A cable plug sits in the wall of a small cast cover and must be locked from inside, with no access for a screwdriver. Origin: the middle of the plug's window on the inner ledge; y runs to the rear.

- Window 12 x 5.8 mm, long side across. The ledge around it is flat and 15.7 mm wide.
- The plug's stub is 11.6 x 5.4. At each end it has a groove, 0.9 mm high, which leaves a neck 9.6 wide.
- A foam gasket outside pushes the plug outward while the part goes in from the open front, at y = -8.5.
- When the cover is closed, a fixed face stands at y = -6. The cover's floor is at y = 6.7.
- Cable pull: 50 N outward.
- Two to a motor, 40,000 a year.

A flat fork does this without any fastener: it slides along the ledge into both grooves, and the closed cover traps it.

It is blanked in one stroke from 0.5 mm stainless 301 strip and tumbled. The thickness leaves 0.4 mm of play in the grooves, so it slides in while the plug is pressed on its gasket.

The prongs stand 9.8 mm apart, 0.1 mm clear of the neck on each side, and catch the stub by 0.9 mm at each end. At 15 mm overall width the fork bears on 1.5 mm of ledge beside the window. Each side takes 25 N on an arm of about 0.65 mm; over 5.4 mm of prong that is some 70 MPa.

The prong tips are blunt and bevelled inside to find the grooves. The back ends at y = -5.75, so the fork can creep only 0.25 mm before it meets the fixed face.

The model, in OpenSCAD:

```openscad
// Plug keeper.

$fn = 96;

WINDOW = [12, 5.8];
WINDOW_Z = -68.5;
STUB_PLAY = 0.2;
STUB_NECK = 9.6;
// the fixed face at y = -6 keeps it from sliding out
KEEPER_W = 15;
KEEPER_T = 0.5;
KEEPER_FRONT = -62.75;
KEEPER_REAR = -72.5;
KEEPER_R = 0.4;

// Rounds all corners, outer and inner.
module rounded(r) {
    offset(r = r) offset(delta = -r)
        offset(r = -r) offset(delta = r)
            children();
}

// A fork with blunt prongs, bevelled inside at their tips; y runs to the rear from the window's middle.
module keeper_outline() {
    half = KEEPER_W / 2;
    gap = STUB_NECK / 2 + 0.1;
    back = WINDOW_Z - KEEPER_FRONT;
    tip = WINDOW_Z - KEEPER_REAR;
    side = [
        [half, back],
        [half, tip],
        [gap + 1, tip],
        [gap, tip - 1],
        [gap, STUB_PLAY - WINDOW[1] / 2 - 0.1]
    ];
    rounded(KEEPER_R)
        polygon(concat(side, [for (i = [len(side) - 1 : -1 : 0]) [-side[i][0], side[i][1]]]));
}

linear_extrude(height = KEEPER_T)
    keeper_outline();
```
